Two wires that open and shut an exhaust valve are wound on and paid out by this pulley, over a 17 mm stroke, with 45 N in work and 280 N in one wire when the valve seizes. It sits on an 8 mm shaft with a flat 3 mm from the axis; from its lower end at z = 0 the shaft reaches z = 17.5 mm and has an M4 thread across it at z = 12.9, square to the flat. Both 1.5 mm wires leave toward the same side at z = 4.4, one on each side of the axis and about 9 mm from it, and end in barrel nipples 5 mm across and 5 mm long, which a dealer must be able to unhook by hand; outdoors, up to 80 °C, 40,000 a year. At mid-stroke the shaft's flat faces 45° clockwise, seen from above, from the side to which the wires leave.

Both wires run at one height, so one groove serves them. Its root radius of 8.3 mm puts the wire's middle at 9.05 mm, and 17 mm of stroke takes 108° of turn.

The nipple pockets are 70° apart. They are open at the top, so a nipple lifts out by hand, and slots 1.8 mm wide let the wire through to the rim. A floor in each pocket holds the barrel's middle level with the groove.

Pockets and slots would be slow to mill, but a die forms them in one shot, so the pulley is cast in zinc. The die parts in the middle of the groove, which is turned afterwards. The bore is broached to 8.1 mm with a flat.

A countersunk screw through the hub draws flat onto flat, so the bore's play lies on the round side and can't become lost motion. The hub is 17.9 mm high, which leaves room for that screw above the flanges.

CAD program (CadQuery, mm):

```python
"""Pulley."""

import math
import cadquery as cq


def polar(radius, angle, centre=(0, 0)):
    return centre[0] + radius * math.cos(math.radians(angle)), centre[1] + radius * math.sin(math.radians(angle))


def lean(angle):
    return math.tan(math.radians(angle))


LEAD_IN = 0.3
Z_CABLE = 76.5
WIRE_SLOT = 1.8
SHAFT_FLAT = 3
Z_PULLEY = 72.1
PULLEY_H = 17.9
FLANGE_R, FLANGE_RIM, FLANGES_W, HUB_R, COLLAR_R = 13.4, 1.2, 5.4, 8.35, 5
GROOVE_ROOT_R, GROOVE_BOTTOM = 8.3, 1  # round-bottomed, for 1.5 mm wire
PULLEY_BORE = 8.1  # the cross screw draws flat onto flat, so the play for the plated shaft lies on the round side
POCKET_DRAFT = 1.6
NIPPLE_D, NIPPLE_R, NIPPLE_TURN, NIPPLE_SPREAD, SLIT_SPREAD = 5.3, 7.8, -137, 35, 7  # pockets for 5 mm barrel nipples
NIPPLE_L, NIPPLE_FLOOR, NIPPLE_PAD_R = 5, 1, 3.5  # a floor in each pocket holds the barrel's wire level with the groove
Z_CROSS = 85
CROSS_X = 7
CROSS_CLEAR_D = 4.5
CROSS_SINK_D = 9


def rounded_polygon(*corners):
    """Corners (x, y, radius), counter-clockwise."""
    points = [corner[:2] for corner in corners]
    outline = cq.Sketch().polygon(points + points[:1])
    for x, y, radius in corners:
        if radius:
            outline = outline.reset().vertices(cq.selectors.NearestToPointSelector((x, y, 0))).fillet(radius)
    return outline.reset()


def turned(*corners):
    """A body of revolution about z from corners (r, z, radius)."""
    return cq.Workplane("XZ").placeSketch(rounded_polygon(*corners)).revolve(360, (0, 0, 0), (0, 1, 0))


def nipple_places():
    return [polar(NIPPLE_R, NIPPLE_TURN + side * NIPPLE_SPREAD) for side in (-1, 1)]


def nipple_pin(at):
    """The die's pin for one pocket, from the pulley's top down to the pocket's floor."""
    floor = Z_CABLE - Z_PULLEY - NIPPLE_L / 2
    tip = NIPPLE_D / 2 - lean(POCKET_DRAFT) * NIPPLE_L / 2
    return cq.Workplane("XY", origin=(*at, floor)).circle(tip).extrude(PULLEY_H + 1 - floor, taper=-POCKET_DRAFT)


def pulley_blank():
    """As cast, before its groove, bore and cross hole; the die parts in the middle of the groove."""
    middle = Z_CABLE - Z_PULLEY
    low, high = middle - FLANGES_W / 2, middle + FLANGES_W / 2
    floor = middle - NIPPLE_L / 2
    blank = turned((0, 0, 0), (COLLAR_R - 0.1, 0, 0.3), (COLLAR_R, low, 0), (FLANGE_R - 0.07, low, 0.5), (FLANGE_R, middle, 0), (FLANGE_R - 0.07, high, 0.5),
                   (HUB_R, high + 0.6, 0.4), (HUB_R - 0.2, PULLEY_H, 0.4), (0, PULLEY_H, 0))

    # the bore's lead-ins are cast
    wide, narrow = PULLEY_BORE / 2 + LEAD_IN, SHAFT_FLAT - 0.5
    for z, way in ((0, 1), (PULLEY_H, -1)):
        blank = blank.cut(cq.Solid.makeCone(wide, narrow, wide - narrow, cq.Vector(0, 0, z), cq.Vector(0, 0, way)))

    for at, side in zip(nipple_places(), (-1, 1)):
        turn = NIPPLE_TURN + side * SLIT_SPREAD
        pad = cq.Workplane("XY", origin=(*at, low)).circle(NIPPLE_PAD_R).extrude(floor - NIPPLE_FLOOR - low, taper=10)
        slit = (
            cq.Workplane("XY", origin=(*at, middle))
            .transformed(rotate=(0, 0, turn))
            .moveTo(FLANGE_R / 2, 0)
            .rect(FLANGE_R, WIRE_SLOT)
            .extrude(PULLEY_H + 1 - middle, taper=-POCKET_DRAFT)
        )
        # widest at the pulley's underside
        start = NIPPLE_D / 2 - 0.4
        spread = 2 * lean(POCKET_DRAFT) * middle
        lower_slit = (
            cq.Workplane("XY", origin=(*at, 0))
            .transformed(rotate=(0, 0, turn))
            .moveTo((start + FLANGE_R) / 2, 0)
            .rect(FLANGE_R - start + spread, WIRE_SLOT + spread)
            .extrude(middle, taper=POCKET_DRAFT)
        )
        blank = blank.union(pad).cut(slit).cut(lower_slit).cut(nipple_pin(at))
    return blank


middle = Z_CABLE - Z_PULLEY
mouth, bottom = FLANGES_W / 2 - FLANGE_RIM, GROOVE_ROOT_R + GROOVE_BOTTOM
groove = (
    cq.Workplane("XZ")
    .moveTo(bottom, middle + GROOVE_BOTTOM)
    .threePointArc((GROOVE_ROOT_R, middle), (bottom, middle - GROOVE_BOTTOM))
    .lineTo(FLANGE_R, middle - mouth)
    .lineTo(FLANGE_R + 1, middle)
    .lineTo(FLANGE_R, middle + mouth)
    .close()
    .revolve(360, (0, 0, 0), (0, 1, 0))
)

# a D section with its flat toward +x
half_flat = math.sqrt((PULLEY_BORE / 2) ** 2 - SHAFT_FLAT**2)
bore = (
    cq.Workplane("XY")
    .moveTo(SHAFT_FLAT, half_flat)
    .threePointArc((-PULLEY_BORE / 2, 0), (SHAFT_FLAT, -half_flat))
    .close()
    .extrude(PULLEY_H)
)

cross = cq.Workplane("YZ", origin=(CROSS_X, 0, Z_CROSS - Z_PULLEY))
clearance = cross.circle(CROSS_CLEAR_D / 2).extrude(-CROSS_X)
head = cross.circle(CROSS_SINK_D / 2).extrude(HUB_R)
sink = cq.Solid.makeCone(CROSS_SINK_D / 2, 0.5, CROSS_SINK_D / 2 - 0.5, cq.Vector(CROSS_X, 0, Z_CROSS - Z_PULLEY), cq.Vector(-1, 0, 0))

result = pulley_blank().cut(groove).cut(bore).cut(clearance).cut(head).cut(sink)
```
